When our 230 V adapter is pushed into a coupler, its three brass pins are driven back toward the inside. Your part holds them, and guides the wires into them. Datum is the plane of the pins' tail ends, on the plug's axis.

The pins stand 120 degrees apart on a 17.5 mm circle. Two tails are 8 mm across, the third 10. Each has a 3.2 mm wire bore that opens to 4.2 at the end. Round the tails are plastic towers, 8.1 and 10.1 mm inside, which rise 1 mm past the datum. A 7 mm boss on the axis rises as far and has a 2.3 mm pilot hole. The body round all this is 38 mm inside.

Wires with 2.5 mm ferrules are pushed in after your part is fitted. In the worst case one pin pushes with 150 N and the others with nothing. The terminals may warm by 45 K, and a faulty unit must come apart undamaged. 100,000 a year.

With one screw in the middle, a push on one pin makes the cover lever on the other two. The loaded pin is 13.1 mm from the line through them and the screw 4.4 mm, so the screw holds 150 x 13.1 / 4.4 = 450 N. I keep to one screw, which lets the unit open again, but its hold in the boss is to be tested; its hole is 3.2 mm, for a 2.9 mm thread-forming screw.

The disc is 28 mm across and 2.5 thick. Across its middle the push bends it with 150 x 8.75 = 1,310 N mm, or 51 MPa on the 24.8 mm left beside the screw hole. That is about what damp, unfilled PA6 yields at, so I use PA6-GF30 V0. It is injection-moulded with a straight pull.

Three short collars reach 1.1 mm down into the towers and press on the tails. The disc itself stays 0.1 mm above the towers, so the pins are held and not the plastic round them. Above each collar a funnel narrows from 6 to 5.2 mm and leads the ferrule to its bore.

CAD program (CadQuery, mm):

```python
"""Pin cover. z is the plug's axis and points from the pins toward the inside; the datum, the plane of the tail ends, is at z = -56.5."""

from math import cos, radians, sin
import cadquery as cq

TAPPING_HOLE = 3.2
PIN_CIRCLE = 17.5
PIN_SEAT = -64.5
TAIL_L = 8
TOWER_H = 9
LIVE, EARTH = dict(tail=8), dict(tail=10)
PLATE_R = 14
PLATE_THICK = 2.5
PLATE_HOLE = 5.2
PLATE_SEAT = PIN_SEAT + TOWER_H + 0.1
PINS = [(LIVE, 150), (LIVE, 30), (EARTH, 270)]  # kind, angle on the circle


def polar(r, angle):
    return r * cos(radians(angle)), r * sin(radians(angle))


def turned(*profile):
    """A profile of (r, z) revolved about z."""
    return cq.Workplane("XZ").polyline(profile).close().revolve(360, (0, 0), (0, 1))


def ring(r0, r1, z0, z1):
    return cq.Workplane("XY", origin=(0, 0, z0)).circle(r1).circle(r0).extrude(z1 - z0)


top, bore = PLATE_SEAT + PLATE_THICK, PLATE_HOLE / 2
cover = ring(TAPPING_HOLE / 2, PLATE_R, PLATE_SEAT, top)
for pin, angle in PINS:
    x, y = polar(PIN_CIRCLE / 2, angle)
    collar = ring(bore, pin["tail"] / 2 - 0.1, PIN_SEAT + TAIL_L, PLATE_SEAT)
    hole = turned((0, PLATE_SEAT), (bore, PLATE_SEAT), (bore + 0.4, top), (0, top))
    cover = cover.union(collar.translate((x, y, 0))).cut(hole.translate((x, y, 0)))

result = cover
```
